- Holds a graphite bursting disc in its seat on the rear wall of a switch tank. If an arc burns inside, the disc bursts at 0.5 bar and vents away from the lineman.
- Disc: 76 mm outside, with a rim 6 mm thick round a 60 mm opening. Graphite is brittle, and the opening must stay clear.
- Seat: 110 mm outside, with a recess for disc and gasket. When the gasket is squeezed from 4 to 3.2 mm, the disc's rim is flush with the seat's face.
- Datum: the disc's axis. Six M6 threads, 10 mm deep, lie 47 mm from it at equal angles.
- Three M6 × 12 bolts bear straight on this part. The other three pass through it from a guard on spacers.
- Gas load: 0.05 N/mm² × π/4 × 76² ≈ 230 N.
- Outdoors, −30 to +55 °C. Yearly need: 2,000.

The ring must press a brittle disc on its gasket evenly, and must not press harder when someone overtightens a bolt. A flat ring does both. It comes down on the seat's face just as the gasket reaches 3.2 mm, and from then on the seat takes the bolts' force, not the graphite.

- **Shape:** it is laser-cut from stainless steel 304 sheet, tumbled and painted.
- **Bore, 60 mm:** equal to the disc's opening, so it covers the full 8 mm width of the graphite rim and takes nothing from the vent.
- **Outside, 110 mm:** it matches the seat and leaves 4.7 mm of metal outside the bolt holes.
- **Thickness, 4 mm:** a 12 mm bolt then enters the seat by 8 mm and stays clear of the end of the 10 mm thread.
- **Holes:** six of 6.6 mm, so that the M6 bolts pass freely.

CAD program (FreeCAD, mm):

```python
"""Relief ring."""

import FreeCAD as App
import Part
from FreeCAD import Vector
from math import cos, radians, sin


def polar(angle, r, aside=0.0, about=(0, 0)):
    """The point r along a ray and aside of it, anticlockwise."""
    a = radians(angle)
    return about[0] + r * cos(a) - aside * sin(a), about[1] + r * sin(a) + aside * cos(a)


RELIEF_BORE = 60
RELIEF_D = 110
RELIEF_RING_T = 4
RELIEF_SCREWS = [polar(60 * k, 47) for k in range(6)]


def discs(d, t, *places):
    return [Part.makeCylinder(d / 2, t, Vector(x, y, 0)) for x, y in places]


ring = Part.makeCylinder(RELIEF_D / 2, RELIEF_RING_T)
ring = ring.cut(Part.makeCylinder(RELIEF_BORE / 2, RELIEF_RING_T))
for screw in discs(6.6, RELIEF_RING_T, *RELIEF_SCREWS):
    ring = ring.cut(screw)

result = ring
Part.show(result)
```
